Please design the shaft of the drone's outrunner motor. Heights count upward from the motor's mounting face. Two 6002 bearings (15 × 32 × 9) sit in the fixed base at 1 to 10 mm and 22 to 31 mm. They need a light axial preload. The rotating bell has a 15.00 mm bore from 31 to 51 mm and must stay fixed to the shaft. The propeller's hub lies on the bell at 51 mm and has a 20 mm bore to be centred. Lift pulls the bell upward with up to 220 N at 2,900 rpm, and nothing else keeps the rotor on the base. The motor's torque goes from bell to propeller directly. A sealing cap leaves room down to -3.3 mm. Damp air and pesticide reach the inside. 12,000 a year.

No torque passes here, so the shaft only has to centre the rotor and hold it down. It is turned from 303 stainless bar in one chucking, which keeps journal, press seat and head concentric, and then passivated.

The journal is turned to 14.98 to 14.99 mm, and drawn at 14.985 mm. A 6002's bore may measure only 14.992 mm, so a journal of 15.00 mm could be 0.008 mm too thick for it, and a ring that grips can't slide under a light preload. From 33 mm up it grows to 15.04 mm, which presses only into the bell. A head of 19.94 mm, 3 mm thick, rests on the bell. Lift pushes the bell against it, and its rim centres the propeller's hub.

At the lower end a groove of 14.3 × 1.1 mm takes a standard circlip, which lies straight against the lower bearing's inner ring and passes the lift to it. The wave washer for the preload lies between the upper inner ring and the bell. Under the lower ring it would give the preload only on the ground: lift would pass through the washer, and 220 N presses a light one flat and unloads the upper bearing. At the top it is out of the lift's path, and the preload holds at any lift. It needs 0.5 mm there, so the bell's designer is asked to turn the bell's lower end back from 31 to 31.5 mm. The press seat starts at 33 mm and loses nothing. At the groove, lift causes 220 / 161 mm² = 1.4 MPa. The shaft ends at -2.5 mm, 0.8 mm clear of the cap.

The part in CadQuery (millimetres):

```python
"""Motor shaft."""

import cadquery as cq

MOTOR_BEARING = (15, 32, 9)
STATOR_Z = 13
STATOR_H = 18
TOWER_H = STATOR_Z + STATOR_H
HUB_TOP = 51
SHAFT_HEAD, SHAFT_PRESS, SHAFT_END = (20, 3), 15.04, -2.5
GROOVE_D, GROOVE_W, GROOVE_Z = 14.3, 1.1, 0  # DIN 471, 15 x 1; the circlip lies straight against the lower bearing

SHAFT_R = (MOTOR_BEARING[0] - 0.015) / 2  # turned to 14.98 to 14.99, so that the bearings' rings slide under the preload
SHAFT_PROFILE = [(SHAFT_R - 0.5, SHAFT_END), (SHAFT_R, SHAFT_END + 0.5), (SHAFT_R, TOWER_H + 1), (SHAFT_PRESS / 2, TOWER_H + 2), (SHAFT_PRESS / 2, HUB_TOP),
                 (SHAFT_HEAD[0] / 2 - 0.03, HUB_TOP), (SHAFT_HEAD[0] / 2 - 0.03, HUB_TOP + SHAFT_HEAD[1])]


def make_motor_shaft():
    shaft = (
        cq.Workplane("XZ")
        .polyline([(0, SHAFT_END), *SHAFT_PROFILE, (0, HUB_TOP + SHAFT_HEAD[1])])
        .close()
        .revolve(360, (0, 0), (0, 1))
    )
    groove = (
        cq.Workplane("XY", origin=(0, 0, GROOVE_Z))
        .circle(SHAFT_HEAD[0] / 2)
        .circle(GROOVE_D / 2)
        .extrude(GROOVE_W)
    )
    return shaft.cut(groove)


result = make_motor_shaft()
```
